- Cover of an oil-filled winch motor that works in the sea. It holds the shaft's outer bearing and its seal. Two a year.
- Datum: the housing's open end, outward positive.
- Housing: 82 mm outside, 70 mm bore, six M3 threads on a 76 mm circle.
- Bearing: 10 × 19 × 5 mm, from −9 to −4, pushed outward by a 35 N spring; it slides in.
- Seal: 10 × 16 × 4 mm, from −1 to +3, fitted from inside; filling under vacuum pushes it inward with 12 N.
- The windings end at −15.
- A pinion begins at +7.5; a large gear sweeps over the cover from +9.5.
- O-ring: 66 × 2 mm.
- When the brake holds, the teeth push with 75 N at +13.5. The other bearing's middle is at −32.5.

Space outside is short: the gear runs 9.5 mm above the joint. The cover is therefore 5.5 mm thick, which leaves about 2.3 mm over the M3 button heads, and the bearing goes inward.

- A 26 mm boss on the inside carries the bearing, 3 mm beyond the spigot. That leaves 3 mm between bearing and seal for a retaining ring's groove, so the seal cannot be drawn in.
- The bearing takes 75 × 46 / 26 = 133 N. On 19 × 5 mm that is 1.4 MPa, which acetal bears easily. Acetal also does not corrode and needs no coating.
- Its shoulder stops the bearing against the spring.
- A 2.5 mm lip holds the seal on the sea side.
- The spigot is 69.9 mm across. Its groove has a 66.8 mm root, so the 2 mm O-ring is squeezed 20%.
- Spigot, bearing seat and seal bore are turned in one chucking to share an axis.

The part in CadQuery (millimetres):

```python
"""Motor cap. z points outward; the housing's open end, from which the brief measures, lies at z = 32."""

import math
import cadquery as cq

SEAL_D, SEAL_W, SEAL_LEAD, SEAL_LEAD_ANGLE = 16, 4, 0.4, 30  # the lip seal of each motor's shaft, and its lead-in
SEAL_RELIEF_D, SEAL_RING, SEAL_GROOVE_W = 17, (14.5, 17.8, 1), 1.1  # a spiral ring (bore, outside, thickness) in a DIN 472 groove holds the seal in against the sea
H6 = 0.005
MOTOR_D = 82
MOTOR_BORE = 70
MOTOR_L = 32
MOTOR_CAP_SCREW_R = 38
MOTOR_CAP_T = 5.5
MOTOR_BOSS_D, MOTOR_BOSS_H = 26, 3  # inside the motor's cap, round its bearing


def groove(radius, root, start, width):
    """The corners of a square groove, in the order of travel."""
    return [(radius, start), (root, start), (root, start + width), (radius, start + width)]


def seal_gland(seal, shoulder):
    """From a shaft seal's floor to its bearing's shoulder: bore, lead-in, the ring's groove, and the relief through which the seal goes in."""
    mouth = SEAL_D / 2 + SEAL_LEAD * math.tan(math.radians(SEAL_LEAD_ANGLE))
    return [(SEAL_D / 2, seal + SEAL_W), (SEAL_D / 2, seal), (mouth, seal - SEAL_LEAD),
            *groove(SEAL_RELIEF_D / 2, SEAL_RING[1] / 2, seal - SEAL_LEAD, -SEAL_GROOVE_W)[1:],
            (SEAL_RELIEF_D / 2, shoulder + 0.3), (SEAL_RELIEF_D / 2 + 0.3, shoulder)]


MOTOR_SEAT = MOTOR_L - 6
MOTOR_BEARINGS = (-3, MOTOR_L - 6 - MOTOR_BOSS_H)
MOTOR_SEAT_R = 9.5 + H6
MOTOR_FACE, MOTOR_SPIGOT_R, MOTOR_SEAL_Z = MOTOR_L + MOTOR_CAP_T, MOTOR_BORE / 2 - 0.05, MOTOR_SEAT + 5
MOTOR_CAP_PROFILE = [(MOTOR_SEAT_R, MOTOR_BEARINGS[1] + 0.4), (MOTOR_SEAT_R + 0.4, MOTOR_BEARINGS[1]),
                     (MOTOR_BOSS_D / 2 - 0.5, MOTOR_BEARINGS[1]), (MOTOR_BOSS_D / 2, MOTOR_BEARINGS[1] + 0.5), (MOTOR_BOSS_D / 2, MOTOR_SEAT),
                     (MOTOR_SPIGOT_R - 0.5, MOTOR_SEAT), (MOTOR_SPIGOT_R, MOTOR_SEAT + 0.5),
                     *groove(MOTOR_SPIGOT_R, MOTOR_BORE / 2 - 1.6, MOTOR_SEAT + 1.9, 2.7), (MOTOR_SPIGOT_R, MOTOR_L), (MOTOR_D / 2, MOTOR_L),
                     (MOTOR_D / 2, MOTOR_FACE - 0.3), (MOTOR_D / 2 - 0.3, MOTOR_FACE), (5.5, MOTOR_FACE), (5.5, MOTOR_SEAL_Z + SEAL_W),
                     *seal_gland(MOTOR_SEAL_Z, MOTOR_BEARINGS[1] + 5), (MOTOR_SEAT_R, MOTOR_BEARINGS[1] + 5)]

cap = (
    cq.Workplane("XZ")
    .polyline(MOTOR_CAP_PROFILE).close()
    .revolve(360, (0, 0, 0), (0, 1, 0))
    .faces(">Z").workplane(origin=(0, 0, MOTOR_FACE))
    .polarArray(MOTOR_CAP_SCREW_R, 30, 360, 6)
    .hole(3.2)
)

result = cap
```
